A finger guard over a 120 mm fan is made of eight concentric rings of 1.6 mm wire, at radii from 6 to 57.1 mm. We need the piece that carries them. Two of it make a cross under the rings, and the rings are welded on top.

From the fan's axis, the four fan screws lie 74.25 mm out, 90 degrees apart. They are 5 mm screws with 8 mm heads, and they must clamp this piece. Around each screw the cover has a sunk seat, 10 mm wide with a round end centred on the screw, open toward the fan. The seat is 2 mm deep, and the piece should stay below the cover's top. It lies in the fan's intake, so it should block little air. Indoor use. Volume: 60,000 pieces.

The same 1.6 mm mild steel wire as the rings suits projection welding, because two crossed round wires touch at a point. The piece is bent from one length and plated after welding.

Each piece makes two legs at a right angle, joined by a knee of 3 mm radius at the fan's axis. Two pieces therefore reach all four screws without crossing each other, and everything lies in one plane. The straight runs go from 3 to 69 mm out, so all eight rings cross straight wire.

Each end is an eye with a 3.6 mm middle radius. Its 5.6 mm hole clears the 5 mm screw, the 8 mm head covers the wire's middle line, and its 8.8 mm outside fits the 10 mm seat. A reverse bend of 2 mm radius before the eye puts its centre on the leg's own line. At 1.6 mm thick, the legs stay 0.4 mm below the cover's top.

The part in OpenSCAD (millimetres):

```openscad
// Guard leg. Two legs of the guard in one wire, along +x and +y.

$fn = 96;

FAN_HOLES = 105;
FAN_SCREWS = [for (a = [-1, 1], b = [-1, 1]) [a * FAN_HOLES / 2, b * FAN_HOLES / 2]];
LEG_R = norm(FAN_SCREWS[0]);
ROD = 1.6;
EYE_R = 3.6;
NECK_R = 2;
KNEE_R = 3;
EYE_ARC = 305;
NECK_ARC = acos(NECK_R / (NECK_R + EYE_R));
LEG_RUN = LEG_R - KNEE_R - (NECK_R + EYE_R) * sin(NECK_ARC);

neck_angle = 90 + NECK_ARC;
end_angle = neck_angle - EYE_ARC;

eps = 0.01;      // overlap of the straight rod with its bends
eps_angle = 0.2; // overlap of the neck with the eye, in degrees

// Bend of the rod about the origin, counterclockwise from an angle from +x.
module bend(r, start, angle) {
    rotate(start)
        rotate_extrude(angle = angle)
            translate([r, 0])
                circle(d = ROD);
}

// The +x leg: eye, neck and straight run.
module leg() {
    translate([LEG_R, 0, 0])
        bend(EYE_R, end_angle, EYE_ARC);
    translate([KNEE_R + LEG_RUN, NECK_R, 0])
        bend(NECK_R, -90, NECK_ARC + eps_angle);
    translate([KNEE_R - eps, 0, 0])
        rotate([0, 90, 0])
            cylinder(d = ROD, h = LEG_RUN + 2 * eps);
}

union() {
    leg();
    mirror([1, -1, 0])
        leg();

    // Knee between the legs
    translate([KNEE_R, KNEE_R, 0])
        bend(KNEE_R, 180, 90);
}
```
